A school robot is built in storeys, and this spacer holds them 35 mm apart. Below it lies a plate 1.6 mm thick, or 2.6 mm where a bracket foot lies on it, through which an M3 × 6 screw comes up. Above it sits either a 1.6 mm board with 3.2 mm holes or a servo flange 2 mm thick with 4.2 mm holes, held by an M3 nut 2.4 mm high. Neighbouring spacers stand as close as 10 mm. When the servo stalls, each of its four spacers takes up to 4 N sideways at the top. Pupils fit and remove them many times. One robot holds ten, so 200,000 are needed a year.

Repeated screwing by pupils calls for metal threads. Free-cutting brass C360 turns fast from hexagon bar, which matters at 200,000 a year, and the bar's 5 mm flats stay as the grip.

The stud is 4.5 mm long: the thickest stack is 2 + 2.4 = 4.4 mm, so the nut is filled and almost nothing stands out. A neck 1 mm long and 2.3 mm wide at its root ends the thread inside the board, so the nut can run down onto it.

The other end is tapped 6 mm deep in an 8 mm hole. The screw enters 4.4 mm through the bare plate and 3.4 mm through plate and bracket, so it never bottoms. The wall outside the thread is 1 mm at the flats.

Four newtons at 35 mm give 140 N mm at the foot. The bored hexagon has over 10 mm³, so the stress is below 14 MPa. If the servo keeps the top upright, up to 70 N mm falls on the neck's 1.2 mm³, or about 59 MPa, which brass also bears.

The model, in CadQuery:

```python
"""Post."""

import math
import cadquery as cq

M3 = 3
M3_CORE = 2.5
POST_AF, POST_L, STUD_L, RELIEF_D, RELIEF_W = 5, 35, 4.5, 2.3, 1
POST_THREAD_L, POST_DRILL_L = 6, 8

post = cq.Workplane("XY").polygon(6, POST_AF / math.cos(math.radians(30))).extrude(POST_L)

neck, tip = POST_L + RELIEF_W, POST_L + STUD_L
stud = (
    cq.Workplane("XZ")
    .polyline([(0, POST_L), (RELIEF_D / 2, POST_L), (RELIEF_D / 2, neck), (M3 / 2, neck), (M3 / 2, tip - 0.4), (M3 / 2 - 0.4, tip), (0, tip)])
    .close()
    .revolve(360, (0, 0, 0), (0, 1, 0))
)

point = POST_DRILL_L + M3_CORE / 2 / math.tan(math.radians(59))
bore = (
    cq.Workplane("XZ")
    .polyline([(0, 0), (M3 / 2, 0), (M3 / 2, POST_THREAD_L), (M3_CORE / 2, POST_THREAD_L), (M3_CORE / 2, POST_DRILL_L), (0, point)])
    .close()
    .revolve(360, (0, 0, 0), (0, 1, 0))
)

result = post.union(stud).cut(bore)
```
